The body of a pluggable fibre transceiver carries all its other pieces, fills 13.55 × 8.55 mm of a switch cage for 47.5 mm behind the stop, and has a nose up to 10 mm long. In mm from stop, centreline and underside, it takes two LC plugs (in ports 4.69 square, ±3.125 across, 4.65 up); optical units with 3.0 necks, 1.3 long from 5.15 behind, and cans up to 5.6 wide, the larger ending 15.5 behind; a 1.0 card, 11.4 wide, 2.25 up, with an M1.6 screw 32.5 behind and 1.55 side notches 34 behind; a 0.8 wire handle's axle, 5.8 ahead, 1.2 up; latch rods, 1.2 thick, 3.2 ahead, 0.5 up, pulling 90 N rearward together; a retainer under the ports, 1.0 to 7.2 behind; a 0.2 bottom cover and a 0.12 earthing spring. From 37.1 behind, it leaves room for the switch's connector, 5.4 high, around the card's end. It shields, sheds 0.7 W, and is needed 200,000 times a year.

So many interfaces in so little width call for one casting: zinc, hot-chamber die cast, then tapped, tumbled and nickel plated. It conducts heat and shields as well.

The hollow opens downward, so the card and both optical units drop in as one group. Slides form the ports and the sides. The ports have 0.2° of draft and measure 4.69 at mid-depth. Walls are about 0.55 mm beside the ports and 0.47 mm in a niche beside the larger can.

A bulkhead about 1 mm thick has two slots, 3.1 mm wide at the neck and flaring to 3.4 mm, that guide the necks in. Its front face takes the plugs' thrust.

The latch rods lie in bearings that open forward. Each closed end takes 45 N over 0.9 × 1.2 mm, or 42 MPa. Ribs of 1.4 mm fill the card's notches and take the plugging force off the screw. Blocks under the nose and a bridge above it meet the cage in one plane.

The part in FreeCAD (millimetres):

```python
"""Housing. x from the centreline, y from the stop to the rear, z from the nose's underside, which is 0.9 below the body's; the brief's heights start from the body's."""

import FreeCAD as App
import Part
from FreeCAD import Vector
from math import atan2, degrees, radians, tan

HALF_W, BODY_H, REAR_Y = 13.55 / 2, 8.55, 47.5
BOTTOM_Z = 0.9
TOP_Z = BOTTOM_Z + BODY_H
OPENING_X = 6.1
OPENING_Z = 6.5
HEEL_Y, HEEL_Z = 42.4, 5.7  # slanted rear corner
EDGE_R = 0.4
ROOM_X, CEILING_Z, DRAFT = 5.95, 8.6, 1.5
REAR_POCKET_X, REAR_WALL = 5.0, 1.5
RECESS_X, RECESS_Z = 6.55, 9.25  # floors under cover, clip and top label
BAY_X, BAY_Y, BAY_Z, BAY_DRAFT = 5.98, (7.2, 16.2), 8.0, 0.3  # the walls are thinner beside the optics
NICHE_X, NICHE_Y, NICHE_Z = 6.08, (14.0, 15.9), 6.8  # room for the laser's header
FRONT_Y, BRIDGE_Y, BRIDGE_Z = -8.8, (-2.7, 0), 10.4
CHEEK_X, JAMB_X, JAMB_Z = 6.05, (6.2, 6.35), 7.8  # the jambs before the bail's grooves are set in from the feet, so that the legs spring over them
BROW_Y, BROW_Z, LEDGE_Y, LEDGE_Z = -8.2, 8.6, -6.6, (9.9, 10.5)
FOOT_Y, SKID_X, STOP_X, STOP_Y = -7.0, 5.8, 3.4, -2.0
LIP_Y, LIP_Z = -7.9, 0.6  # lips under the rocker's front bar
MOUTH_X, CHANNEL_X, CHANNEL_Z, LAND_Z = 4.4, 2.8, 2.5, 0.9  # room for the rocker and over the leaf's wings
BEARING_Y, BEARING_PLAY, TAIL_ROOM_Y, TAIL_ROOM_Z = -3.7, 0.1, -0.8, 3.7
PORT, PORT_X, AXIS_Z, PORT_DRAFT = 4.69, 6.25 / 2, 5.55, 0.2
CATCH_Y, CATCH_Z, LEVER_W, RAIL_W, RAIL_Z = -4.5, 9.45, 3.0, 3.6, 8.45
RAMP_Z, RAMP_Y = 9.8, 2.8  # the roof rises with the plug's lever
FLOOR_Z, FLOOR_END_Y = AXIS_Z - PORT / 2, 1.0
BULKHEAD_Y, SADDLE_D, SADDLE_MOUTH = (5.2, 6.2), 3.1, 3.5
CARD_T = 1.0
CARD_Z = BOTTOM_Z + 2.25
CARD_X = 5.7
SCREW_Y = 32.5
SCREW_D = 1.6
BOSS_D = 3.2
TAP_DRILL = 1.25
TAP_DEPTH = 3.6
DRILL_DEPTH = 4.2
SEAT_X, SEAT_Y, SEAT_L = 5.2, (23.5, 31.3), 2.0
KEY_Y = 34.0
KEY_D = 1.4
WIRE_D = 0.8
WIRE_R = 0.8
GRIP_D = 1.8
AXLE_Y, AXLE_Z, KNEE_Z, HANDLE_Y = -5.8, CHANNEL_Z - WIRE_D / 2, 7.4, -2.1
HANDLE_Z = BRIDGE_Z + GRIP_D / 2 + 0.05  # the bridge takes a push on the grip
LEAN = degrees(atan2(HANDLE_Y - AXLE_Y, HANDLE_Z - KNEE_Z))
PIVOT_Y = -3.2
ROD_D = 1.2
ROD_X = 3.7
KEEL_Z = 0.8
COVER_R, COVER_T, COVER_Y, WALL_Z, EAR_Y, EAR_Z = 0.8, 0.2, (6.9, 33.8), 7.9, (15.0, 23.0), 8.6
RIM_Z = BOTTOM_Z + COVER_T
APRON_Y = 0.4
NOTCH_L = 1.0
TOE_L = 0.7
TOE_ROOM_Z = 1.5
TAB_Y = 19.5
TAB_W = 1.6
TAB_Z = (3.2, 7.6)
TAB_PLAY = 0.15
TAB_WINDOW = (TAB_Y - TAB_W / 2 - 2 * TAB_PLAY, TAB_Y + TAB_W / 2 + TAB_PLAY), (TAB_Z[0] - TAB_PLAY, TAB_Z[1] - 0.2)
CLIP_R = 0.5
CLIP_Y = (0.5, 5.4)
FLAP_Y = -3.8
FLAP_Z = (1.1, 8.1)
FLAP_CORNER = 1.3
PLATE_X = 5.6
PLATE_END_X = 4.7
LUG_X = 1.3
LUG_Y = 22.1
RIB_Y = 23.5
FINGER_Z = 4.7
FINGER_Y = (-2.3, 3.1)
WINDOW_W = (2.8, 3.7)
ROOT_Y = 4.1
PANEL_X = 5.2
PANEL_Y = (24.6, 45.2)

ORIGIN, X, Y, Z = Vector(0, 0, 0), Vector(1, 0, 0), Vector(0, 1, 0), Vector(0, 0, 1)


def block(x, y, z):
    """A box from x[0] to x[1], from y[0] to y[1] and from z[0] to z[1]."""
    size = [abs(b - a) for a, b in (x, y, z)]
    return Part.makeBox(*size, Vector(min(x), min(y), min(z)))


def rounded(solid, direction, r):
    """A solid with its straight edges along direction rounded."""
    edges = [e for e in solid.Edges if e.tangentAt(e.FirstParameter).cross(direction).Length < 1e-6]
    return solid.makeFillet(r, edges)


def frustum(bottom, top, height):
    """A frustum that stands on the origin, from the (x, y) sizes of its ends."""
    x1, y1 = bottom[0] / 2, bottom[1] / 2
    x2, y2 = top[0] / 2, top[1] / 2
    wedge = Part.makeWedge(-x1, 0, -y1, -y2, -x2, x1, height, y1, y2, x2)
    return wedge.rotated(ORIGIN, X, 90)


def tapered(width, depth, height, draft, r=0):
    """A bar that stands on the origin and narrows upwards, with corners of radius r at its foot."""
    inset = height * tan(radians(draft))
    if not r:
        return frustum((width, depth), (width - 2 * inset, depth - 2 * inset), height)
    x, y = width / 2 - r, depth / 2 - r
    core = frustum((2 * x, depth), (2 * x, depth - 2 * inset), height)
    parts = [frustum((width, 2 * y), (width - 2 * inset, 2 * y), height)]
    for angle, cx, cy in ((0, x, y), (90, -x, y), (180, -x, -y), (270, x, -y)):
        corner = Part.makeCone(r, r - inset, height, ORIGIN, Z, 90)
        parts.append(corner.rotated(ORIGIN, Z, angle).translated(Vector(cx, cy, 0)))
    return core.multiFuse(parts).removeSplitter()


def drafted(x, y, z, draft, r=0):
    """A block that narrows from z[0] to z[1]."""
    bar = tapered(x[1] - x[0], y[1] - y[0], abs(z[1] - z[0]), draft, r)
    if z[1] < z[0]:
        bar = bar.rotated(ORIGIN, X, 180)
    return bar.translated(Vector(sum(x) / 2, sum(y) / 2, z[0]))


def profile(x, *corners):
    """The side outline through (y, z) corners, extruded from x[0] to x[1]."""
    points = [Vector(x[0], y, z) for y, z in corners]
    return Part.Face(Part.makePolygon(points + points[:1])).extrude(Vector(x[1] - x[0], 0, 0))


def post(d, x, y, z):
    """A round post that widens from z up to the ceiling."""
    height = CEILING_Z - z
    return Part.makeCone(d / 2, d / 2 + height * tan(radians(DRAFT)), height, Vector(x, y, z))


def port_room():
    """The right LC port with its guide rails, and the way for the plug's lever between the catches and under the bridge."""
    depth = BULKHEAD_Y[0] - FRONT_Y
    mouth = PORT + depth * tan(radians(PORT_DRAFT))
    rail_h = BROW_Z + 0.08 - AXIS_Z
    room = tapered(mouth, mouth, depth, PORT_DRAFT, 0.4).rotated(ORIGIN, X, -90)
    room = room.translated(Vector(PORT_X, FRONT_Y, AXIS_Z))
    rails = tapered(RAIL_W, rail_h, depth, PORT_DRAFT).rotated(ORIGIN, X, -90)
    rails = rails.translated(Vector(PORT_X, FRONT_Y, AXIS_Z + rail_h / 2))
    # the ledges press the lever's ears down, until they spring up behind the catch
    ears = profile(
        (PORT_X - mouth / 2, PORT_X + mouth / 2),
        (FRONT_Y, RAIL_Z), (BRIDGE_Y[1] - 0.5, RAIL_Z), (BRIDGE_Y[0], CATCH_Z), (CATCH_Y, CATCH_Z),
        (LEDGE_Y, LEDGE_Z[0]), (FRONT_Y, LEDGE_Z[0]),
    )
    lever = profile(
        (PORT_X - LEVER_W / 2, PORT_X + LEVER_W / 2),
        (FRONT_Y, RAIL_Z), (RAMP_Y, RAIL_Z), (RAMP_Y, BROW_Z), (BRIDGE_Y[0], RAMP_Z),
        (BRIDGE_Y[0], HANDLE_Z), (FRONT_Y, HANDLE_Z),
    )
    return room.fuse(rails).fuse(ears).fuse(lever)


cover_end = COVER_Y[1] + NOTCH_L

# right half, from its side outline
housing = profile(
    (0, HALF_W),
    (FRONT_Y, 0), (0, 0), (0, RIM_Z), (cover_end, RIM_Z), (cover_end, BOTTOM_Z), (HEEL_Y, BOTTOM_Z), (REAR_Y, HEEL_Z),
    (REAR_Y, TOP_Z), (BRIDGE_Y[1], TOP_Z), (BRIDGE_Y[1], BRIDGE_Z), (BRIDGE_Y[0], BRIDGE_Z), (BRIDGE_Y[0], BROW_Z),
    (CATCH_Y, BROW_Z), (CATCH_Y, LEDGE_Z[1]), (LEDGE_Y, LEDGE_Z[1]), (LEDGE_Y, LEDGE_Z[0] + 0.2), (BROW_Y, BROW_Z), (FRONT_Y, BROW_Z),
)
edge_middles = [
    Vector(HALF_W, REAR_Y / 2, TOP_Z),
    Vector(HALF_W, sum(BRIDGE_Y) / 2, BRIDGE_Z),
    Vector(HALF_W, FRONT_Y, BROW_Z / 2),
    Vector(HALF_W / 2, REAR_Y, TOP_Z),
]
edges = [min(housing.Edges, key=lambda e: (e.CenterOfMass - p).Length) for p in edge_middles]
housing = housing.makeFillet(EDGE_R, edges)

# cheek that the bail sweeps: its rear wall stops the bail shut, and the foot's top stops it open
back, lean = AXLE_Y + WIRE_D / 2, tan(radians(LEAN))
housing = housing.cut(
    profile(
        (CHEEK_X, CHEEK_X + 1),
        (FRONT_Y, AXLE_Z - WIRE_D / 2), (back, AXLE_Z - WIRE_D / 2), (back, KNEE_Z - 0.2),
        (back + lean * (HANDLE_Z - KNEE_Z + 0.2), HANDLE_Z), (FRONT_Y, HANDLE_Z),
    )
)

# jamb: the leg clicks into the groove behind it
click = AXLE_Y - WIRE_D / 2 - 0.05
jamb_bottom = AXLE_Z - WIRE_D / 2
jamb = Part.makePolygon([
    Vector(CHEEK_X, click + JAMB_X[1] - CHEEK_X, jamb_bottom),
    Vector(JAMB_X[1], click, jamb_bottom),
    Vector(JAMB_X[1], FOOT_Y + 0.2, jamb_bottom),
    Vector(JAMB_X[0], FRONT_Y + 0.2, jamb_bottom),
    Vector(CHEEK_X, FRONT_Y, jamb_bottom),
    Vector(CHEEK_X, click + JAMB_X[1] - CHEEK_X, jamb_bottom),
])
housing = housing.fuse(Part.Face(jamb).extrude(Vector(0, 0, JAMB_Z - jamb_bottom)))

# hollow for optics and card, with the card's seats and key
room = drafted((-ROOM_X, ROOM_X), (BULKHEAD_Y[1] - 0.1, cover_end + 0.5), (BOTTOM_Z, CEILING_Z), DRAFT)
housing = housing.cut(room.makeFillet(EDGE_R, [e for e in room.Edges if e.CenterOfMass.z > BOTTOM_Z + 0.1]))
for y in SEAT_Y:
    housing = housing.fuse(
        drafted((SEAT_X - 0.15, RECESS_X), (y - SEAT_L / 2, y + SEAT_L / 2), (CEILING_Z, CARD_Z + CARD_T), DRAFT, EDGE_R)
    )
housing = housing.fuse(post(KEY_D, CARD_X, KEY_Y, CARD_Z))
housing = housing.cut(drafted((0, BAY_X), BAY_Y, (RIM_Z + COVER_R, BAY_Z), BAY_DRAFT, EDGE_R))

# recesses in the side for clip and cover
low, high, front = BOTTOM_Z, FLAP_Z[1] + 0.2, FLAP_Y - 0.3
side = (RECESS_X, RECESS_X + 1)
finger_window = block(
    (CHEEK_X, CHEEK_X + 1), (FINGER_Y[0], ROOT_Y), (FINGER_Z - WINDOW_W[1] / 2, FINGER_Z + WINDOW_W[1] / 2)
)
for recess in (
    profile(
        side,
        (front, low), (CLIP_Y[1] + 0.1, low), (CLIP_Y[1] + 0.1, TOP_Z), (BRIDGE_Y[1], TOP_Z), (BRIDGE_Y[1], high),
        (front + FLAP_CORNER, high), (front, high - FLAP_CORNER),
    ),
    block(side, (COVER_Y[0] - 0.1, cover_end), (0, WALL_Z + TAB_PLAY)),
    block(side, (EAR_Y[0] - 0.1, EAR_Y[1] + TOE_L + 0.1), (0, EAR_Z + TAB_PLAY)),
    rounded(finger_window, X, 0.4),
    block((SEAT_X, SEAT_X + 2), *TAB_WINDOW),
    block((STOP_X, STOP_X + HALF_W), (-TOE_L, APRON_Y), (BOTTOM_Z, TOE_ROOM_Z)),
):
    housing = housing.cut(recess)

# recesses in the top for clip and label
top = (RECESS_Z, RECESS_Z + 1)
clip_recess = block((0, HALF_W), (BRIDGE_Y[1], CLIP_Y[1] + 0.1), top)
clip_recess = clip_recess.fuse(block((0, PLATE_X + 0.25), (BRIDGE_Y[1], RIB_Y), top))
clip_recess = clip_recess.cut(block((0, LUG_X), (LUG_Y, PANEL_Y[0]), top))
housing = housing.cut(clip_recess)
housing = housing.cut(rounded(block((-PANEL_X, PANEL_X), PANEL_Y, top), Z, 0.4))

# slit for the clip's end, and a window under the clip where the lever's ramp meets the roof
housing = housing.cut(block((LUG_X, PLATE_END_X + 0.2), (LUG_Y, RIB_Y), (RAIL_Z, RECESS_Z)))
housing = housing.cut(
    block((PORT_X - LEVER_W / 2, PORT_X + LEVER_W / 2), (BRIDGE_Y[1], RAMP_Y), (RAIL_Z, RECESS_Z))
)

# corners rounded under the clip's bends
bend_y = (BRIDGE_Y[1], CLIP_Y[1] + 0.1)
housing = housing.cut(
    block((CHEEK_X - 0.5, HALF_W), bend_y, (BOTTOM_Z, TOP_Z)).cut(
        rounded(block((0, RECESS_X), bend_y, (RIM_Z, RECESS_Z)), Y, CLIP_R)
    )
)

# opening for the host's connector
housing = housing.cut(
    drafted((-OPENING_X, OPENING_X), (cover_end, REAR_Y + 1), (BOTTOM_Z, OPENING_Z), DRAFT)
)
housing = housing.cut(
    drafted((-REAR_POCKET_X, REAR_POCKET_X), (cover_end - 1, REAR_Y - REAR_WALL), (OPENING_Z, CEILING_Z), DRAFT, 1)
)

# the side wall ends short of the cover's bend
housing = housing.cut(block((SEAT_X, SEAT_X + 2), (COVER_Y[0] - 0.1, cover_end), (0, RIM_Z + COVER_R)))
housing = housing.cut(port_room())

# open floor for the retainer; a flared slot in the bulkhead leads the optical unit to its saddle
housing = housing.cut(
    profile(
        (0, PORT_X + PORT / 2 + 0.03),
        (FLOOR_END_Y, RIM_Z), (BULKHEAD_Y[0] + 0.2, RIM_Z), (BULKHEAD_Y[0], RIM_Z + 0.6),
        (BULKHEAD_Y[0], FLOOR_Z + 0.4), (FLOOR_END_Y, FLOOR_Z + 0.4),
    )
)
saddle_l = BULKHEAD_Y[1] + 0.5 - BULKHEAD_Y[0]
saddle_left = Vector(PORT_X - SADDLE_D / 2, BULKHEAD_Y[0], AXIS_Z)
saddle_top = Vector(PORT_X, BULKHEAD_Y[0], AXIS_Z + SADDLE_D / 2)
saddle_right = Vector(PORT_X + SADDLE_D / 2, BULKHEAD_Y[0], AXIS_Z)
saddle = Part.Wire([
    Part.makePolygon([
        saddle_left,
        Vector(PORT_X - SADDLE_MOUTH / 2, BULKHEAD_Y[0], 0),
        Vector(PORT_X + SADDLE_MOUTH / 2, BULKHEAD_Y[0], 0),
        saddle_right,
    ]),
    Part.Arc(saddle_right, saddle_top, saddle_left).toShape(),
])
housing = housing.cut(Part.Face(saddle).extrude(Vector(0, saddle_l, 0)))

# underside of the nose: room for the leaf, the rocker and its front bar
for recess in (
    block((0, SKID_X), (FOOT_Y, BEARING_Y), (0, LAND_Z)),
    block((0, STOP_X), (STOP_Y, 0), (0, RIM_Z + 0.05)),
    block((0, CHANNEL_X), (FRONT_Y, FLOOR_END_Y), (0, CHANNEL_Z)),
    block((0, MOUTH_X), (LIP_Y, BEARING_Y), (0, CHANNEL_Z)),
    # slot for the bail's axle
    block((0, SKID_X), (AXLE_Y - (WIRE_D + BEARING_PLAY) / 2, back + BEARING_PLAY / 2), (0, CHANNEL_Z)),
    block((0, CHANNEL_X), (TAIL_ROOM_Y, BULKHEAD_Y[0]), (0, TAIL_ROOM_Z)),
    block((SKID_X, HALF_W), (FOOT_Y, back), (0, AXLE_Z + WIRE_R - 0.1)),
    block((0, MOUTH_X), (FRONT_Y, LIP_Y), (LIP_Z, CHANNEL_Z)),
):
    housing = housing.cut(recess)

housing = housing.removeSplitter()
housing = housing.fuse(housing.mirror(ORIGIN, X)).removeSplitter()

# the rod's bearing opens to the front: its floor carries the release, and its end the pull on the post
bore = ROD_D + BEARING_PLAY
bore_end = ROD_X + 0.2
bore_low = Vector(-bore_end, PIVOT_Y, KEEL_Z)
bore_back = Vector(-bore_end, PIVOT_Y + bore / 2, KEEL_Z + bore / 2)
bore_high = Vector(-bore_end, PIVOT_Y, KEEL_Z + bore)
bearing = Part.Wire([
    Part.makePolygon([
        bore_high,
        Vector(-bore_end, PIVOT_Y - bore, KEEL_Z + bore),
        Vector(-bore_end, PIVOT_Y - bore, KEEL_Z),
        bore_low,
    ]),
    Part.Arc(bore_low, bore_back, bore_high).toShape(),
])
housing = housing.cut(Part.Face(bearing).extrude(Vector(2 * bore_end, 0, 0)))

# niche in the left wall
housing = housing.cut(drafted((-NICHE_X, 0), NICHE_Y, (RIM_Z + COVER_R, NICHE_Z), BAY_DRAFT, 0.1))

# boss for the card's screw
housing = housing.fuse(post(BOSS_D, 0, SCREW_Y, CARD_Z + CARD_T))
hole = [
    Vector(x, SCREW_Y, CARD_Z + CARD_T + z)
    for x, z in [(0, 0), (SCREW_D / 2, 0), (SCREW_D / 2, TAP_DEPTH), (TAP_DRILL / 2, TAP_DEPTH),
                 (TAP_DRILL / 2, DRILL_DEPTH), (0, DRILL_DEPTH + 0.3 * TAP_DRILL)]
]
housing = housing.cut(Part.Face(Part.makePolygon(hole + hole[:1])).revolve(Vector(0, SCREW_Y, 0), Z, 360))

result = housing.removeSplitter()
Part.show(result)
```
